One of three wrist motors in a robot's gear case drives a 20 mm shaft through this wheel, with up to 70 N m at the shaft. The motor's pinion has 26 teeth of module 2 on an axis 89 mm away; counting forward from the inner ring of the shaft's rear ball bearing, its teeth fill 0 to 20 mm, a circlip on the shaft stands at 20 mm, and the next wheel begins at 24 mm. The bearing is 42 mm outside and its inner ring 27 mm, another pinion of 48 mm tip diameter passes 90 mm from the shaft, and the mesh needs 0.16 mm of backlash. A 6 mm key is there to clock the wheel; 1,000 a year run in grease.

Two times 89 mm, less the pinion's 52, leaves a pitch diameter of 126 mm: 63 teeth. The tips then reach a radius of 65 mm, and the passing pinion comes in to 90 − 24 = 66 mm, so 1 mm is left.

The wheel fills the 20 mm between bearing and circlip. The toothed part is 18 mm wide, and a hub of 27 mm diameter stands out 2 mm toward the bearing. It touches only the inner ring; a flat wheel would rub on the outer one.

The hub is open over the keyway. The keyway's corners lie 13.15 mm from the axis and the hub ends at 13.5 mm, so a closed hub would keep only 0.35 mm of hardened steel there, which the press fit could crack, and at the end chamfer the corners would break through. A gap 7 mm wide goes through the hub's wall instead, 2 mm deep down to the toothed part and milled before hardening; the rest of the hub still bears on the inner ring.

The bore is 19.97 mm and is pressed on the shaft, so friction carries the torque and the key only sets the angle. Tooth force at the peak is 70 / 0.063 = 1,110 N, about 75 MPa at the root. The wheel is hobbed from 16MnCr5 and hardened, with each tooth thinned by 0.08 mm for its half of the backlash.

The part in build123d (millimetres):

```python
"""Twist wheel. z = 0 is its face at the circlip, 20 mm ahead of the bearing's inner ring; z points back to the bearing."""

import math
from dataclasses import dataclass
from functools import cache
from build123d import *

CENTRE = ((0, 0),)


def polar(r, angle):
    return r * math.cos(math.radians(angle)), r * math.sin(math.radians(angle))


@dataclass(frozen=True)
class Gear:
    """Spur gear: the teeth reach from z = 0 to width, the hub on to length; the keyway lies toward +x."""
    module: float
    teeth: int
    width: float
    bore: float
    key: tuple = None  # width, top from the axis
    hub_d: float = 0
    length: float = 0
    backlash: float = 0.04  # of its mesh, in modules

    @property
    def d(self):
        return self.module * self.teeth

    @property
    def tip_d(self):
        return self.module * (self.teeth + 2)

    @property
    def thinning(self):
        return self.backlash * self.module / 2


CASE_BACKLASH = 0.08  # modules, in the gear case: the centres may close by 0.22, and the fits between the two gears' axes let them stray by 0.15 at most
SHAFT_D = 20
KEY_W = 6
KEY_ROOM = 2.8
HUB_GAP_W = 7  # the hub is open over the keyway, where only 0.35 of its wall would be left
SHRINK_FIT = 0.03
TWIST_WHEEL = Gear(2, 63, 18, SHAFT_D - SHRINK_FIT, (KEY_W, SHAFT_D / 2 + KEY_ROOM), 27, 20, CASE_BACKLASH)


def up(z, x=0, y=0):
    return Plane((x, y, z), (1, 0, 0), (0, 0, 1))


def outline(*corners):
    """A polygon; a third number rounds that corner."""
    with BuildSketch() as sketch:
        Polygon(*[c[:2] for c in corners], align=None)
        for x, y, radius in (c for c in corners if len(c) > 2):
            fillet(sketch.vertices().sort_by_distance((x, y, 0))[0], radius)
    return sketch.sketch


def prism(plane, sketch, height, taper=0, mode=Mode.ADD):
    return extrude(plane * sketch, amount=height, taper=taper, mode=mode)


def turn(plane, profile, mode=Mode.ADD):
    """A profile of (radius, height) corners, revolved about the plane's normal."""
    return revolve(plane.location * Plane.XZ.location * outline(*profile), Axis(plane.origin, plane.z_dir), mode=mode)


def rod(plane, d, start, end, spots=CENTRE, mode=Mode.ADD):
    with Locations(*[plane.location * Pos(x, y, (start + end) / 2) for x, y in spots]):
        Cylinder(d / 2, abs(end - start), mode=mode)


def bore(plane, d, start, end, spots=CENTRE):
    rod(plane, d, start, end, spots, Mode.SUBTRACT)


def block(x, y, z, mode=Mode.ADD):
    with Locations((sum(x) / 2, sum(y) / 2, sum(z) / 2)):
        Box(x[1] - x[0], y[1] - y[0], z[1] - z[0], mode=mode)


def each(cuts):
    return [cut for entry in cuts.values() for cut in (entry if isinstance(entry, list) else [entry])]


def machine(cuts):
    """Takes the seats, pads and holes out of the part that is being built."""
    for cut in each(cuts):
        add(cut.tools(), mode=Mode.SUBTRACT, clean=False)


def tooth_half_angle(module, teeth, r, thinning):
    """Half the angle, in degrees, that an involute tooth of 20 degrees takes up at radius r."""
    involute = lambda a: math.tan(a) - a
    pitch_r, pressure = module * teeth / 2, math.radians(20)
    base_r = pitch_r * math.cos(pressure)
    return math.degrees((math.pi * module / 2 - thinning) / (2 * pitch_r) + involute(pressure) - involute(math.acos(min(base_r / r, 1))))


@cache
def teeth_outline(module, teeth, thinning):
    """The outline of a spur gear, with a tooth on +x; each flank is two arcs through points of the involute."""
    root, tip = module * (teeth / 2 - 1.25), module * (teeth / 2 + 1)
    start = max(root, module * teeth / 2 * math.cos(math.radians(20)))
    flank = [(r, tooth_half_angle(module, teeth, r, thinning)) for r in (start + share * (tip - start) for share in (0, 0.12, 0.3, 0.65, 1))]
    edges, step, foot = [], 360 / teeth, flank[0][1]
    for a in (k * step for k in range(teeth)):
        for side in (-1, 1):
            edges += [Edge.make_three_point_arc(*[polar(r, a + side * half) for r, half in arc]) for arc in (flank[:3], flank[2:])]
            if start > root:
                edges.append(Edge.make_line(polar(root, a + side * foot), polar(start, a + side * foot)))
        edges.append(Edge.make_three_point_arc(*[polar(tip, a + k * flank[-1][1]) for k in (-1, 0, 1)]))
        edges.append(Edge.make_three_point_arc(*[polar(root, a + b) for b in (foot, step / 2, step - foot)]))
    with BuildSketch() as sketch:
        make_face(edges)
    return sketch.sketch


def keyed_bore(d, key, start, end):
    bore(up(0), d, start, end)
    block((0, key[1]), (-key[0] / 2, key[0] / 2), (start, end), Mode.SUBTRACT)


def gear_profile(gear):
    """The outside of a gear's blank, from the toothed end."""
    rim = [(gear.tip_d / 2, 0), (gear.tip_d / 2, gear.width)]
    return rim + ([(gear.hub_d / 2, gear.width), (gear.hub_d / 2, gear.length - 0.5), (gear.hub_d / 2 - 0.5, gear.length)] if gear.hub_d else [])


def plain_bore(d, length):
    return [(d / 2 + 0.5, 0), (d / 2, 0.5), (d / 2, length - 0.5), (d / 2 + 0.5, length)]


gear = TWIST_WHEEL
inside = None
cuts = None

length = gear.length or gear.width
with BuildPart() as wheel:
    prism(up(0), teeth_outline(gear.module, gear.teeth, gear.thinning), gear.width)
    if gear.hub_d:
        turn(up(0), [(0, gear.width), *gear_profile(gear)[2:], (0, length)])
    turn(up(0), [(0, 0), *(inside or plain_bore(gear.bore, length)), (0, length)], Mode.SUBTRACT)
    if gear.key:
        keyed_bore(gear.bore, gear.key, 0, length)
        block((0, gear.hub_d / 2 + 1), (-HUB_GAP_W / 2, HUB_GAP_W / 2), (gear.width, length), Mode.SUBTRACT)  # milled before hardening
    machine(cuts or {})

result = wheel.part
```
